Design the first reduction gear of a small toy drive. It turns freely on a fixed 2.0 mm steel shaft in a greased, closed box.

Distances along the shaft start at the box's bearing face. The opposite face is at 8.5 mm. The gear is driven 4:1 by a metal 8-tooth motor pinion, module 0.5, 20 degrees, profile shift +0.3, at 10.05 mm centres; its teeth reach from before the bearing face to 6.5 mm. It drives a 35-tooth acetal wheel, shift -0.3, at 11.3 mm centres, which lies between 2.9 and 5.2 mm and must turn 3.5 times slower. That wheel's shaft stands on a post 4.2 mm across that ends at 2.7 mm.

The motor runs at 10,000 rpm and gives at most 2.5 N mm at stall. Quiet running matters. Volume: 200,000 a year.

The ratios fix the teeth: 8 x 4 = 32 on the wheel and 35 / 3.5 = 10 on the pinion, moulded as one piece. I choose PA6 because the next wheel is acetal, and unlike plastics run with less wear and noise than like ones.

The wheel is 2.3 mm wide and starts 0.2 mm from the bearing face. It ends 0.4 mm short of the acetal wheel, which overlaps it. The pinion is shifted out by 0.3, which thickens the roots of its ten teeth, and the 32-tooth wheel is shifted in to match the centres. A plain 3.9 mm hub fills the rest of the length, so the gear is 8.1 mm long with 0.4 mm of end play and needs no washers.

At stall the pinion carries 2.5 x 4 / 2.5 = 4 N at its pitch radius. With a cautious form factor of 0.2 the tooth sees 4 / (2.3 x 0.5 x 0.2) = 17 MPa, which PA6 bears briefly. The 2.1 mm bore runs straight on the shaft.

CAD program (CadQuery, mm):

```python
"""First wheel gear. Its z runs along the shaft; the box's bearing face lies at z = 8.5 and the opposite face at z = 17."""

import math
import cadquery as cq

FINE_DRAFT = 0.6
GEAR_BORE = 2.1
MODULE = 0.5
SHIFT = 0.3
BACKLASH = 0.04
MOTOR_TEETH = 8
DRIVE_TEETH = [(MOTOR_TEETH, 32), (10, 35), (10, 36)]  # 50.4 : 1
DRIVE_LEVELS = [(8.7, 11), (11.4, 13.7), (14.1, 16.8)]


def polar(radius, angle):
    return radius * math.cos(math.radians(angle)), radius * math.sin(math.radians(angle))


def gear_teeth(teeth, shift, start, end, thinner=BACKLASH, tip=1.0, root=1.25):
    """Involute teeth along z, the first on +x."""
    pitch = MODULE * teeth / 2
    base, outer, inner = pitch * math.cos(math.radians(20)), pitch + MODULE * (tip + shift), pitch - MODULE * (root - shift)
    middle = (2 * base + outer) / 3

    def half_angle(r):
        roll = math.acos(min(base / r, 1))
        return math.degrees((MODULE * (math.pi / 2 + 2 * shift * math.tan(math.radians(20))) - thinner) / (2 * pitch) + 0.014904 - math.tan(roll) + roll)

    profile = cq.Workplane("XY", origin=(0, 0, start)).moveTo(*polar(base, -half_angle(base)))
    for k in range(teeth):
        angle, next_angle = 360 * k / teeth, 360 * (k + 1) / teeth
        profile = (
            profile
            .threePointArc(polar(middle, angle - half_angle(middle)), polar(outer, angle - half_angle(outer)))
            .lineTo(*polar(outer, angle + half_angle(outer)))
            .threePointArc(polar(middle, angle + half_angle(middle)), polar(base, angle + half_angle(base)))
            .lineTo(*polar(inner, angle + half_angle(base)))
            .lineTo(*polar(inner, next_angle - half_angle(base)))
            .lineTo(*polar(base, next_angle - half_angle(base)))
        )
    return profile.close().extrude(end - start)


def pinion_teeth(teeth, start, end):
    return gear_teeth(teeth, SHIFT, start, end, tip=0.9)


def wheel_teeth(teeth, start, end):
    return gear_teeth(teeth, -SHIFT, start, end, tip=1.05)


(a, b), (_, c), (_, d) = DRIVE_LEVELS

hub = cq.Workplane("XY", origin=(0, 0, c + 0.2)).circle(3.9 / 2).extrude(d - c - 0.2, taper=FINE_DRAFT)

# Toothed rings and hub, stacked along z round one bore, which has a lead-in below
result = (
    wheel_teeth(DRIVE_TEETH[0][1], a, b)
    .union(pinion_teeth(DRIVE_TEETH[1][0], b, c + 0.2))
    .union(hub)
    .faces("<Z")
    .workplane(origin=(0, 0, a))
    .cskHole(GEAR_BORE, GEAR_BORE + 2 * 0.3, 90)
)
```
